- Floor base of a six-axis robot arm; 2,000 a year. Datum: floor z = 0, turning axis x = y = 0 (mm).
- Floor: four M16 anchors on a 244 square; stay within 320 square.
- Earth: M8 screw in a rear foot at (−128, −98), on a bare flat at z = 14.
- Reducer: Ø176 pilot, face at z = 212, nine M10 on Ø118 in three groups, Ø5 dowel at (−78, 0). Its turning case, Ø222, starts at z = 217.
- Cable tube under it: flange Ø84 × 4 in a pocket 7 deep, so that screw heads and grease have 3 above it; four M4 on Ø71.
- Stop pin Ø20 × 46 at (127, 0), top at z = 228, takes 25 kN sideways there.
- Rear connector plate at x = −132: six M5 at y = ±62, z = 24, 114, 182. Its fittings reach in within y −53 to 49, z 35 to 179.
- Cable hanger inside: seat z = 186, two M5 at (−72, 34) and (−40, 34).
- Reducer grease drains to an M10 plug at the rear, y = −35, z = 199.
- Peaks: 1,225 N·m turning; at the shoulder, z = 450, 1,500 N·m tilting and with it about 1.5 kN sideways, as the arm's mass acts about 1 m out. Dust, coolant mist.

The base doesn't move, so its weight loads no motor, and it needs a hollow with a window and thick places for threads. Sand-cast iron over a core gives all that.

- The body is a cone with 7 mm walls, about Ø301 at the floor and Ø242 at the top, cut by four flats. Four corner feet, 14 thick at the bolts, bring it to 283 square. Tilting over one side, the peak pulls each of the two anchors opposite with (1,500 + 1,500 × 0.45) / (2 × 0.244) = 4.5 kN.
- The roof is 26 thick under the reducer. The M10 holes reach 22 deep with their drill points, so they stay closed.
- The stop pin sits 33 deep in a lug. 25 kN at its top presses the hole's mouth with about 240 MPa, in compression, which iron bears well.
- The rear window is 108 × 160 and clears sockets and battery box.
- Grease leaves through two crossing drillings.
- Three M8 holes in the roof hold the casting on the mill and are plugged later.

The part in build123d (millimetres):

```python
"""Pedestal."""

import math
from collections import defaultdict
from functools import cache
from typing import NamedTuple
from build123d import *

CENTRE = [(0, 0)]
PITCH = {3: 0.5, 4: 0.7, 5: 0.8, 6: 1, 8: 1.25, 10: 1.5, 12: 1.75}
TAP_DRILL = {3: 2.5, 4: 3.3, 5: 4.2, 6: 5, 8: 6.8, 10: 8.5, 12: 10.2}
CLEAR = {3: 3.4, 4: 4.5, 5: 5.5, 6: 6.6, 8: 9, 10: 11, 16: 18}
LEAD_IN = 0.5  # chamfer on every seat and spigot
STOCK = 3  # left on cast faces that are machined
DRAFT = math.tan(math.radians(2))
POINT, JIG_POINT = (math.tan(math.radians(90 - angle / 2)) for angle in (140, 118))  # cones of the mill's drills and the jigs'
SLIP = 0.03  # clearance of the dowel across its slot


def way(side):
    """The direction "+X" ... "-Z"."""
    return Vector(*((1 if side[0] == "+" else -1) * (axis == side[1]) for axis in "XYZ"))


def point(side, level, spot=(0, 0)):
    """level is the coordinate along the side's axis, spot the other two in their order."""
    xyz = list(spot[:2])
    xyz.insert("XYZ".index(side[-1]), level)
    return Vector(*xyz)


def on(side, level, spot=(0, 0), turn=0):
    """A place whose z points to that side."""
    across = (0, 1, 0) if side[1] == "X" else (1, 0, 0)
    return Plane(point(side, level, spot), across, way(side)).location * Rot(0, 0, turn)


def polar(radius, angle, centre=(0, 0)):
    return (centre[0] + radius * math.cos(math.radians(angle)), centre[1] + radius * math.sin(math.radians(angle)))


def bolt_circle(diameter, count, start=0, centre=(0, 0)):
    return [polar(diameter / 2, start + 360 * k / count, centre) for k in range(count)]


def grid(us, vs):
    return [(u, v) for u in us for v in vs]


def rounded(u0, v0, u1, v1, r):
    return [(u0 + r, v0 + r, r), (u1 - r, v0 + r, r), (u1 - r, v1 - r, r), (u0 + r, v1 - r, r)]


def belt_arcs(discs):
    """Start, middle and end of each arc of a belt laid anticlockwise round discs (u, v, r); r < 0 is a hollow."""
    normals = []
    for a, b in zip(discs, [*discs[1:], discs[0]]):
        heading = math.atan2(b[1] - a[1], b[0] - a[0])
        normals.append(math.degrees(heading - math.acos((a[2] - b[2]) / math.dist(a[:2], b[:2]))))
    arcs = []
    for disc, first, last in zip(discs, [normals[-1], *normals], normals):
        span = (last - first) % 360 if disc[2] > 0 else -((first - last) % 360)
        arcs.append([polar(disc[2], first + span * share, disc) for share in (0, 0.5, 1)])
    return arcs


def belt(axis, level, discs, grow=0):
    """Sketch of arcs and tangents across an axis."""
    arcs = [[point(axis, level, p) for p in arc] for arc in belt_arcs([(u, v, r + grow) for u, v, r in discs])]
    edges = []
    for arc, following in zip(arcs, [*arcs[1:], arcs[0]]):
        edges += [Edge.make_three_point_arc(*arc), Edge.make_line(arc[2], following[0])]
    return Face(Wire(edges))


def slab(axis, start, end, discs, draft=0, edge=0):
    """A belt outline drawn from start to end; it narrows by the draft, and its far edge is rounded."""
    near, far = belt(axis, start, discs), belt(axis, end, discs, -draft * abs(end - start))
    if draft:
        solid = Solid.make_loft([near.outer_wire(), far.outer_wire()], ruled=True)
    else:
        solid = Solid.extrude(near, point(axis, end - start))
    if edge:
        rim = [e for e in solid.edges() if abs(e.center().dot(way("+" + axis)) - end) < 1e-3]
        solid = solid.fillet(edge, rim)
    return solid


def corner_arcs(corners):
    """For each corner (u, v) or (u, v, r) of a polygon: the point, or start, middle and end of its fillet."""
    out = []
    for before, here, after in zip([corners[-1], *corners], corners, [*corners[1:], corners[0]]):
        if len(here) == 2:
            out.append([here])
            continue
        tip = Vector(*here[:2])
        back, forth = ((Vector(*p[:2]) - tip).normalized() for p in (before, after))
        half = math.acos(back.dot(forth)) / 2
        leg, sag = here[2] / math.tan(half), here[2] / math.sin(half) - here[2]
        out.append([(p.X, p.Y) for p in (tip + back * leg, tip + (back + forth).normalized() * sag, tip + forth * leg)])
    return out


def polygon(axis, level, corners):
    """Sketch of a polygon with filleted corners across an axis."""
    runs = [[point(axis, level, p) for p in run] for run in corner_arcs(corners)]
    edges = []
    for run, following in zip(runs, [*runs[1:], runs[0]]):
        edges += [Edge.make_three_point_arc(*run)] if len(run) == 3 else []
        edges.append(Edge.make_line(run[-1], following[0]))
    return Face(Wire(edges))


def prism(axis, start, end, corners):
    return Solid.extrude(polygon(axis, start, corners), point(axis, end - start))


def spun(section, place=Location()):
    """A section of (radius, height) revolved about the z of a place."""
    return place * Solid.revolve(polygon("Y", 0, section), 360, Axis.Z)


def rod(diameter, z0, z1, place=Location()):
    return spun([(0, z0), (diameter / 2, z0), (diameter / 2, z1), (0, z1)], place)


def inside_corners(part):
    """The edges where the faces of a casting meet in a hollow."""
    sides, corners = defaultdict(list), []
    for face in part.faces():
        for edge in face.edges():
            sides[edge].append(face)
    for edge, faces in sides.items():
        if len(faces) == 2 and edge.length > 0.01:
            a, b = (face.normal_at(edge @ 0.5) for face in faces)
            corners += [edge] * (a.dot(b) < 0.97 and part.solid().is_inside(edge @ 0.5 + (a - b).normalized() * 0.2))
    return corners


def sunk(cut, steps):
    """The cutter's room at each spot, from steps of (radius, depth)."""
    section = [(0, -steps[0][1]), *((r, -depth) for r, depth in steps)]
    section += [(0, -steps[-1][1])] if steps[-1][0] else []
    return [spun(section, on(cut.side, cut.top, spot)) for spot in cut.spots]


class Facing(NamedTuple):
    """A free-standing face within the box (u0, v0, u1, v1)."""

    side: str
    level: float
    box: tuple
    stock: float = STOCK + 1

    def solids(self):
        u0, v0, u1, v1 = self.box
        face = polygon(self.side, self.level, [(u0, v0), (u1, v0), (u1, v1), (u0, v1)])
        return [Solid.extrude(face, way(self.side) * self.stock)]


class Bore(NamedTuple):
    """A round pocket; a seat is H7 and has a lead-in. cored: the hole that is there already."""

    side: str
    spots: list
    d: float
    top: float
    floor: float
    cored: float = 0
    seat: bool = False

    def solids(self):
        r = self.d / 2
        mouth = [(r + LEAD_IN, 0), (r, LEAD_IN)] if self.seat else [(r, 0)]
        return sunk(self, [*mouth, (r, abs(self.top - self.floor))])


class Drill(NamedTuple):
    """A hole that ends in the drill's "point", is "flat" at its floor, or is "reamed" to H7."""

    side: str
    spots: list
    d: float
    top: float
    floor: float
    kind: str = "point"
    cone: float = POINT

    def solids(self):
        r, depth = self.d / 2, abs(self.top - self.floor)
        ends = {
            "flat": [],
            "point": [(0, depth + r * self.cone)],
            "reamed": [(r - 0.1, depth), (r - 0.1, depth + 1), (0, depth + 1 + (r - 0.1) * POINT)],
        }
        return sunk(self, [(r, 0), (r, depth), *ends[self.kind]])


class Tap(NamedTuple):
    """A metric tapped hole, drilled two pitches deeper. fine: its pitch, if that isn't the coarse one."""

    side: str
    spots: list
    m: int
    top: float
    depth: float
    fine: float = 0

    @property
    def pitch(self):
        return self.fine or PITCH[self.m]

    @property
    def core(self):
        return self.m - self.fine if self.fine else TAP_DRILL[self.m]

    @property
    def drilled(self):
        return self.depth + 2 * self.pitch

    def solids(self):
        r, core = self.m / 2, self.core / 2
        steps = [(r, 0), (r, self.depth), (core, self.depth), (core, self.drilled), (0, self.drilled + core * POINT)]
        return sunk(self, steps)


class Slot(NamedTuple):
    """A straight slot with round ends between two spots."""

    side: str
    spots: list
    d: float
    top: float
    floor: float

    def solids(self):
        return [slab(self.side[1], self.top, self.floor, [(*spot, self.d / 2) for spot in self.spots])]


def witness(side, spot, level, cone=POINT):
    """A dimple that marks the zero of the turning axis"""
    sense = sum(way(side))
    return Drill(side, [spot], 2, level + 0.5 * sense, level - 0.7 * sense, cone=cone)


def machine(cuts):
    """Takes the features out of the part that is being built."""
    for cut in cuts:
        add(cut.solids(), mode=Mode.SUBTRACT)


class Flange(NamedTuple):
    """A bent edge of a sheet piece. This part has none; only flipped() names it."""

    a: tuple
    b: tuple
    angle: float
    corners: list
    holes: list = []

    @property
    def length(self):
        return math.dist(self.a, self.b)

    @property
    def heading(self):
        return math.degrees(math.atan2(self.b[1] - self.a[1], self.b[0] - self.a[0]))


def window(u0, v0, u1, v1, r):
    return [(u0, v0, r), (u1, v0, r), (u1, v1, r), (u0, v1, r)]


def flipped(item):
    """The mirror image of a point or a list of points, with the second coordinate reversed."""
    if isinstance(item, Flange):
        return item._replace(a=flipped(item.a), b=flipped(item.b))
    return [flipped(p) for p in item] if isinstance(item, list) else (item[0], -item[1], *item[2:])


PRESSURE_ANGLE = math.radians(20)
BACKLASH = 0.06


def half_gap(module, teeth, radius, backlash=BACKLASH):
    """Half the angle of an involute tooth gap at a radius."""
    base = module * teeth / 2 * math.cos(PRESSURE_ANGLE)
    roll = math.acos(base / max(radius, base))
    return (math.pi / 2 + backlash) / teeth + math.tan(roll) - roll - math.tan(PRESSURE_ANGLE) + PRESSURE_ANGLE


class Spur(NamedTuple):
    """Involute teeth from z0 to z1, one of them on +x."""

    module: float
    teeth: int
    z0: float
    z1: float

    @property
    def radius(self):
        return self.module * self.teeth / 2

    @property
    def tip_d(self):
        return self.module * (self.teeth + 2)

    def gaps(self):
        root, tip = self.radius - 1.25 * self.module, self.radius + 1.05 * self.module
        foot = max(self.radius * math.cos(PRESSURE_ANGLE), root + 0.2 * self.module)
        radii = (root, foot, (foot + tip) / 2, tip)
        left = [polar(r, math.degrees(half_gap(self.module, self.teeth, r))) for r in radii]
        right, out = flipped(left), (tip + self.module, 0)
        edges = [Edge.make_line(right[0], left[0])]
        for flank in (left, right):
            edges += [Edge.make_line(*flank[:2]), Edge.make_three_point_arc(*flank[1:]), Edge.make_line(flank[3], out)]
        gap = Pos(0, 0, self.z0) * Solid.extrude(Face(Wire(edges)), (0, 0, self.z1 - self.z0))
        return [Rot(0, 0, 360 * (k + 0.5) / self.teeth) * gap for k in range(self.teeth)]


J2_STOP_D = 20


class Reducer(NamedTuple):
    """z = 0 is the case's mounting face, with the motor toward +z. Discs, pins and main bearing are inside."""

    name: str
    sold_as: str
    flange: tuple  # diameter, far face
    barrel: tuple  # diameter, far end, top of the pilot
    carrier: tuple  # diameter, output face, top, bore
    case_bolts: list
    case_m: int
    case_dowel: list
    carrier_bolts: list
    carrier_m: int
    carrier_seat: float  # where those bolts' heads bear
    carrier_dowel: list
    sun: Spur
    crank: Spur
    pins: int
    grams: tuple  # case, carrier, one crank

    @property
    def cranks(self):
        return bolt_circle(2 * (self.sun.radius + self.crank.radius), 3)

    @property
    def ratio(self):
        return 1 + self.pins * self.crank.teeth / self.sun.teeth


def pillars(radius, spread):
    """Bolts in three groups between the cranks."""
    return [polar(radius, middle + step) for middle in (60, 180, 300) for step in spread]


J1_MOTOR_ANGLE = 100
J1_CASE_BOLTS = [polar(100, J1_MOTOR_ANGLE + 22.5 * k) for k in (2, 3, 4, 5, 6, 7, 8, 9, 12, 13, 14)]
RV1 = Reducer("J1 reducer", "hollow cycloidal reducer RV-50C, 490 N m, with main bearing",
              (222, -60), (182, -60, 7), (176, -65, 0, 66), J1_CASE_BOLTS, 8, [(100, 0)],
              pillars(59, (-20, 0, 20)), 10, -20, [(-78, 0)],
              Spur(1.25, 61, 1, 10.5), Spur(1.25, 37, 2, 10), 52, (6200, 7900, 160))
DOWEL_D, DOWEL_LENGTH = 5, 12
DOWEL_HOLE = DOWEL_LENGTH / 2 + 1
SLOT_TRAVEL = 3


def dowel_slot(side, dowel, face, centre=(0, 0)):
    """A radial slot: the pilot alone centres a reducer, and its dowel only clocks it"""
    (u, v), = dowel
    spots = [polar(math.hypot(u, v) + sense * SLOT_TRAVEL / 2, math.degrees(math.atan2(v, u)), centre) for sense in (-1, 1)]
    return Slot(side, spots, DOWEL_D + SLIP, face, face - sum(way(side)) * DOWEL_HOLE)


FOOT_HALF, FOOT_SIZE, FOOT_HEIGHT = 141.5, 80, 14
FLOOR_BOLTS = grid((-122, 122), (-122, 122))  # for M16 anchor bolts
PEDESTAL_TOP, PEDESTAL_WALL, PEDESTAL_ROOF = 215, 7, 186
PEDESTAL_RADII, PEDESTAL_FLAT = (151, 121), 131
PEDESTAL_REAR, REAR_HALF, REAR_TOP = -132, 76, 208
REAR_WINDOW = (-54, 22, 54, 182)
PLATE_SCREWS = grid((-62, 62), (24, 114, 182))
TURRET_FLOOR = 277
J1_OUTPUT = TURRET_FLOOR + RV1.carrier[1]
TUBE_FLANGE_D = 84
TUBE_FLANGE = 7
TUBE_RECESS = 3
TUBE_D = 56
TUBE_SCREWS = bolt_circle(71, 4)
J1_STOP_RADIUS = 127
J1_LUG_FOOT, J1_LUG = 166, [(100, -34, 12), (J1_STOP_RADIUS - 2, 0, 23), (100, 34, 12)]
J1_STOP = Drill("+Z", [(J1_STOP_RADIUS, 0)], J2_STOP_D, PEDESTAL_TOP, PEDESTAL_TOP - 33, "reamed")
J1_SUMP = (-38, -35)  # the grease leaves under the reducer, by a plug above the connector plate
J1_DRAIN = (J1_SUMP[1], 199)
HANGER_SCREWS = [(-72, 34), (-40, 34)]
EARTH_SCREW = (-128, -98)
TOOLING_HOLES = Drill("+Z", bolt_circle(196, 3), 6.6, PEDESTAL_TOP + STOCK, PEDESTAL_ROOF - 3)  # hold it on the mill
PEDESTAL_CUTS = [
    Facing("-Z", 0, (-150, -150, 150, 150)),
    Facing("+Z", PEDESTAL_TOP, (-130, -130, 152, 130)),
    Bore("+Z", CENTRE, RV1.carrier[0], PEDESTAL_TOP, J1_OUTPUT, 50, seat=True),
    Bore("+Z", CENTRE, TUBE_FLANGE_D, J1_OUTPUT, J1_OUTPUT - TUBE_FLANGE, 50, seat=True),
    Tap("+Z", RV1.carrier_bolts, RV1.carrier_m, J1_OUTPUT, 17.5),
    dowel_slot("+Z", RV1.carrier_dowel, J1_OUTPUT),
    Tap("+Z", TUBE_SCREWS, 4, J1_OUTPUT - TUBE_FLANGE, 8),
    J1_STOP,
    Slot("+Z", [J1_SUMP, (-27, -25)], 11, J1_OUTPUT, J1_OUTPUT - TUBE_RECESS),
    Drill("+Z", [J1_SUMP], 10, J1_OUTPUT - TUBE_RECESS, J1_DRAIN[1] - 5),
    Tap("+Z", TOOLING_HOLES.spots, 8, PEDESTAL_TOP, 11),
    Tap("-Z", [EARTH_SCREW], 8, 0, FOOT_HEIGHT + 4.5),
    Tap("-Z", HANGER_SCREWS, 5, PEDESTAL_ROOF, 11),
]
REAR_HOLES = [
    Tap("-X", PLATE_SCREWS, 5, PEDESTAL_REAR, 11),
    Tap("-X", [J1_DRAIN], 10, PEDESTAL_REAR, 13),
    Drill("-X", [J1_DRAIN], 8, PEDESTAL_REAR + 16, J1_SUMP[0] - 1, cone=JIG_POINT),
    witness("-X", (0, REAR_TOP - 5), PEDESTAL_REAR, JIG_POINT),
]
FOOT_CUTS = [
    Drill("+Z", FLOOR_BOLTS, 31, FOOT_HEIGHT + 4, FOOT_HEIGHT, "flat"),
    Drill("+Z", FLOOR_BOLTS, CLEAR[16], FOOT_HEIGHT, -0.5, "flat"),
    Drill("+Z", [EARTH_SCREW], 15, FOOT_HEIGHT + 4, FOOT_HEIGHT, "flat"),
]


def flatted_cone(inset, top, edge):
    """The pedestal's cone with its four flats."""
    bottom, (r0, r1) = -STOCK, PEDESTAL_RADII
    r_top = r0 + (r1 - r0) * (top - bottom) / (PEDESTAL_TOP - bottom)
    half = PEDESTAL_FLAT - inset
    cone = spun([(0, bottom), (r0 - inset, bottom), (r_top - inset, top, edge), (0, top)], Rot(0, 0, 180))
    return cone & slab("Z", bottom, top + 1, rounded(-half, -half, half, half, 20), 0.55 * DRAFT)


@cache
def pedestal_skin():
    with BuildPart() as skin:
        add(flatted_cone(0, PEDESTAL_TOP + STOCK, 6))
        add(slab("Z", -STOCK, REAR_TOP, rounded(PEDESTAL_REAR - 7, -REAR_HALF - 2, 0, REAR_HALF + 2, 14), 0.55 * DRAFT, 5))
        foot = rounded(FOOT_HALF - FOOT_SIZE, FOOT_HALF - FOOT_SIZE, FOOT_HALF, FOOT_HALF, 14)
        with PolarLocations(0, 4):
            add(slab("Z", -STOCK, FOOT_HEIGHT + 2, foot, DRAFT, 3))
        fillet(inside_corners(skin.part), 4)
        add(prism("X", PEDESTAL_REAR, PEDESTAL_REAR - 10, window(-100, FOOT_HEIGHT + 3, 100, REAR_TOP + 4, 1)), mode=Mode.SUBTRACT)
        add(slab("Z", J1_LUG_FOOT, PEDESTAL_TOP + STOCK, J1_LUG, 0.55 * DRAFT))
    return skin.part


@cache
def pedestal_room():
    with BuildPart() as room:
        add(flatted_cone(PEDESTAL_WALL, PEDESTAL_ROOF, 10))
        stop_boss = [(J1_STOP_RADIUS, 0, 22), (J1_STOP_RADIUS + 10, 0, 22)]
        add(slab("Z", PEDESTAL_TOP, J1_LUG_FOOT, stop_boss, DRAFT, 3), mode=Mode.SUBTRACT)
        add(rod(TUBE_D, 100, PEDESTAL_TOP + STOCK))
        add(slab("X", PEDESTAL_REAR - 10, -60, rounded(*REAR_WINDOW, 10)))
    return room.part


with BuildPart() as pedestal:
    add(pedestal_skin())
    add(pedestal_room(), mode=Mode.SUBTRACT)
    machine([TOOLING_HOLES, *PEDESTAL_CUTS, *FOOT_CUTS, *REAR_HOLES])

result = pedestal.part
```
